- Needed: 120,000 a year, two in each shaft clamp of an ice gripper for walking sticks.
- Job: keep the clamp from sliding on painted or bare metal tube of 19 to 22 mm, without marking it. One lies in a V below the shaft, the other in an arch above it.
- Clamp halves: both 52.5 x 20 mm in plan with full round ends. Their edges must not touch the tube.
- Datum: centre of the clamp. Two M5 screws pass through, 21 mm either side of it.
- Room between tube and metal: 2 to 3.3 mm.
- Load: the screws squeeze the shaft with 600 N in all. The clamp must then hold 300 N along the shaft, and the screws must stay tight through the winter.
- Slush, road salt, sun, -20 °C.

Grip, protection of the tube and a lasting squeeze on the screws all point to rubber. EPDM stands salt, sunlight and -20 °C.

A moulded liner would need a different shape for the V and for the arch, and would suit only one tube size. A flat strip bends into either half and follows any tube in the range, so one part serves both places.

I take 3 mm, the thickest common sheet that the room allows, because thicker rubber gives more spring to keep the screws loaded. At 55 x 21 mm with round ends, the flat strip stands 0.5 mm proud of the metal at the sides and 1.25 mm at the ends.

The holes are 5.5 mm, 42 mm apart. They leave 3.75 mm of rubber at each end, more than the thickness, so a steel-rule die can cut the strip cleanly from sheet.

CAD program (CadQuery, mm):

```python
"""Liner."""

import cadquery as cq

SCREW_PITCH = 42
SCREW_CLEAR = 5.5  # M5 clearance hole
LINER_L, LINER_W, LINER_T = 55, 21, 3
SCREWS = [(side * SCREW_PITCH / 2, 0) for side in (-1, 1)]

result = (
    cq.Workplane("XY")
    .slot2D(LINER_L, LINER_W)
    .extrude(LINER_T)
    .pushPoints(SCREWS)
    .circle(SCREW_CLEAR / 2)
    .cutThruAll()
)
```
